- Task: hold the outer rings of a ball screw's bearing pair in their block.
- Datum: the block's outer face, on the screw's axis.
- Bearings: 32 mm outside diameter, in a 32 mm bore. Their outer rings end 2 mm below the face; the pair may be up to 0.5 mm narrower than nominal.
- Inner rings: up to 20.4 mm in diameter, turning. A 20 mm spacer on the screw comes out through the cap to 8 mm above the face, where a lock nut begins, 22 mm across flats.
- Block threads: four M4 on a 31 mm square.
- Room: a fixed floor lies 24 mm from the axis.
- Thrust: 1,010 N outward at most, reversing at every stop.
- Grease inside, mist outside; the bearings have seals of their own.
- One per machine, 120 a year.

Thrust outward has to pass from the outer rings into four M4 screws, so the cap must always bear on the rings and never on the block. A spigot of 31.9 mm enters the bore by 2 mm, and the flange stands 0.8 mm off the face. A pair that is 0.5 mm narrow is still clamped, with 0.3 mm to spare.

The through bore is 27 mm. It clears the turning inner rings and the spacer, and leaves a face 2 mm wide to press on the outer rings. The 3.5 mm that stay open round the spacer need no seal, since the bearings have their own.

The flange is 43 mm square, which keeps 2.5 mm to the floor, and 5.2 mm thick. Its top is 6 mm above the face, 2 mm short of the lock nut. I chose C45 steel because the flange bridges a gap between screws and spigot and should not yield there. That holds only if the screws are tightened to 1 N·m, not to the 3 N·m usual for M4, because the flange never comes to rest on the block. At 1 N·m each screw pulls about 1 / (0.2 × 0.004) = 1,250 N, and the four clamp the rings with 5,000 N, five times the thrust. Across the cap's middle, two screws 15.5 mm out and half the spigot's ring, 9.2 mm out, make 2,500 × 6.3 = 15,750 N·mm. The two cut sections, with 40 mm³ each, bear that at about 200 MPa, and normalised C45 yields at 340 MPa. At 3 N·m it would be about 600 MPa, and the flange would bend for good. It is milled from flat bar, spigot first, with a 0.5 mm lead-in.

The model, in FreeCAD:

```python
"""Bearing cap."""

import FreeCAD as App
import Part
from FreeCAD import Vector

SIDES = (-1, 1)
CLEAR = {3: 3.4, 4: 4.5, 5: 5.5, 6: 6.6, 8: 9, 10: 11}
LEAD_IN = 0.5
BEARING_D = 32
BEARING_SHOULDER = 27
CAP_T = 6
CAP_SPIGOT = 2
CAP_GAP = 0.8
CAP_SQUARE = 31


def grid(across, along):
    return [(s * across / 2, t * along / 2) for s in SIDES for t in SIDES]


def boss(d, z0, z1, x=0, y=0):
    return Part.makeCylinder(d / 2, z1 - z0, Vector(x, y, z0))


spigot = boss(BEARING_D - 0.1, -CAP_SPIGOT, CAP_GAP)
rim = [e for e in spigot.Edges if abs(e.CenterOfMass.z + CAP_SPIGOT) < 1e-6]
spigot = spigot.makeChamfer(LEAD_IN, rim)

side = CAP_SQUARE + 12
# clear of the block, so that the spigot clamps the rings
plate = Part.makeBox(side, side, CAP_T - CAP_GAP, Vector(-side / 2, -side / 2, CAP_GAP))
corners = [e for e in plate.Edges if e.BoundBox.ZLength > 1]
plate = plate.makeFillet(6, corners)

cap = spigot.fuse(plate).removeSplitter()
cap = cap.cut(boss(BEARING_SHOULDER, -CAP_SPIGOT, CAP_T))
for x, y in grid(CAP_SQUARE, CAP_SQUARE):
    cap = cap.cut(boss(CLEAR[4], 0, CAP_T, x, y))

result = cap.removeSplitter()
Part.show(result)
```
